A quadcopter's video antenna stands on its own thin cable where that leaves the plastic roof. It weighs 0.6 g and gets knocked in every crash, and neither the cable nor the plug inside may suffer. This part holds the cable in the roof.

- Roof: 1.2 mm thick, with a 3.4 mm hole. Above it is a round seat 5 mm across.
- Below the roof, the canopy's flank comes to about 1.9 mm from the hole's axis on one side.
- Cable: 1.13 mm across. Its plug, already crimped on, needs 3.2 mm to pass, and goes through the empty hole first.
- A 2.4 mm collar on the cable bears against the part from below when the antenna is pulled.
- It is fitted by hand from above and must stay in without glue.
- 20,000 a year.

The plug is bigger than any hole that grips the cable, so the bush has to go on from the side. It is a silicone grommet with a 0.8 mm slit, which opens to let the cable snap in. Silicone also lets the antenna bend over in a crash and come back.

The neck is 3.6 mm across for the 3.4 mm hole, and pressing it in narrows the slit and tightens the bore on the cable. The bore is 1.03 mm, 0.1 mm tight on the cable.

A 4.4 mm flange rests in the seat. Below the roof a 4.8 mm lip holds the bush in, chamfered underneath so that it can be pushed through. A full lip would hit the canopy's flank, so it is cut flat 1.85 mm from the axis. The flat lies on the slit's side. The collar finds a flat underside to pull against.

The part in build123d (millimetres):

```python
"""Antenna bush. Split grommet; slit and flat look along +x."""

from build123d import *

LEAD_IN = 0.3
ANTENNA_SEAT = (5, 1.2)  # diameter, thickness
ANTENNA_HOLE = 3.4  # passes a U.FL plug on its lead, which needs 3.2
BUSH_FLANGE = (4.4, 0.8)
BUSH_LIP = (4.8, 0.7)
BUSH_FLAT = 1.85  # the lip is cut back beside the canopy's flank
BUSH_SLIT = 0.8  # the coax snaps in from the side
BUSH_GRIP = 0.2  # in the roof; half as much on the coax
COAX_D = 1.13  # standard micro coax

hole, neck = (COAX_D - BUSH_GRIP / 2) / 2, (ANTENNA_HOLE + BUSH_GRIP) / 2
under = -ANTENNA_SEAT[1]
with BuildPart() as bush:
    with BuildSketch(Plane.XZ):
        Polygon((hole, under - BUSH_LIP[1]), (neck - LEAD_IN, under - BUSH_LIP[1]), (BUSH_LIP[0] / 2, under - LEAD_IN), (BUSH_LIP[0] / 2, under), (neck, under),
                (neck, 0), (BUSH_FLANGE[0] / 2, 0), (BUSH_FLANGE[0] / 2, BUSH_FLANGE[1]), (hole, BUSH_FLANGE[1]), align=None)
    revolve(axis=Axis.Z)
    with Locations((BUSH_FLAT, 0, under)):
        Box(BUSH_LIP[0], BUSH_LIP[0], BUSH_LIP[1], align=(Align.MIN, Align.CENTER, Align.MAX), mode=Mode.SUBTRACT)
    Box(BUSH_LIP[0], BUSH_SLIT, BUSH_LIP[0], align=(Align.MIN, Align.CENTER, Align.CENTER), mode=Mode.SUBTRACT)

result = bush.part
```
